Turning this piece raises or lowers the telescope collar of a sextant, to balance the two images while the navigator looks through it. It stands upright in a shelf 3.5 mm thick with a 4.05 mm hole; heights are from the shelf's underside. A ring on top, held by a 1.5 mm cross pin centred at 5.4 mm, keeps it from dropping. The collar's nut is M4 and 10 mm long, and its lower end moves between 11.5 and 19.5 mm. The collar can be loaded with 30 N along the screw, and one finger should still turn it with under 5 N. There is 12 mm of free height below the shelf. Hands are cold and the air is salty; production is 200 a year.

The nut calls for an M4 rod, and at its highest the nut's top is 29.5 mm above the shelf's underside, so the rod ends there and all of the nut but the last 0.5 mm, at the rod's chamfer, stays engaged. One turn lifts the collar 0.7 mm, and the full 8 mm takes about 11 turns.

Raising 30 N needs about 0.2 x 4 x 30 = 24 N·mm. A knob 27 mm across brings that down to 1.8 N at the rim. The diameter is larger than the force demands, so that a cold finger can find the rim and roll it from one side. The knob is only 7 mm high, inside the 12 mm free, and it curves up to an 8 mm face that bears under the shelf.

Knob and rod are turned from one C360 brass bar and darkened. The 1.5 mm cross hole leaves about 6.7 mm² of the rod, which carries 30 N at under 5 MPa.

The part in OpenSCAD (millimetres):

```openscad
// Feed screw.

$fn = 96;

RISER_FOOT_T = 3.5;
RISER_LOW = 21.5;
FEED_TOP = 51;
FEED_KNOB = 7;
FEED_RING_T = 3.5;
FEED_PIN_D = 1.5;
FEED_PLAY = 0.15;  // end play of the shelf between knob and ring

FEED_PIN_Z = RISER_FOOT_T + FEED_PLAY + FEED_RING_T / 2;

top = FEED_TOP - RISER_LOW;

// Points between p and q on a counterclockwise arc of radius r
function arc(p, q, r, steps = 16) =
    let (
        d = q - p,
        l = norm(d),
        c = (p + q) / 2 + [-d.y, d.x] / l * sqrt(r * r - l * l / 4),
        a = atan2(p.y - c.y, p.x - c.x),
        b = atan2(q.y - c.y, q.x - c.x)
    )
    [for (i = [1 : steps - 1])
        let (t = a + (b - a) * i / steps)
        c + r * [cos(t), sin(t)]];

module screw() {
    knob_edge = [13, 3.5 - FEED_KNOB];
    collar = [4, 0];

    rotate_extrude()
        polygon(concat(
            [
                [0, -FEED_KNOB],
                [13, -FEED_KNOB],
                [13.5, 0.5 - FEED_KNOB],
                [13.5, 3 - FEED_KNOB],
                knob_edge
            ],
            arc(knob_edge, collar, 20),
            [
                collar,
                [2, 0],
                [2, top - 0.5],
                [1.5, top],
                [0, top]
            ]
        ));
}

module pin_hole() {
    translate([0, 0, FEED_PIN_Z])
        rotate([0, 90, 0])
            cylinder(d = FEED_PIN_D, h = 8, center = true);
}

difference() {
    screw();
    pin_hole();
}
```
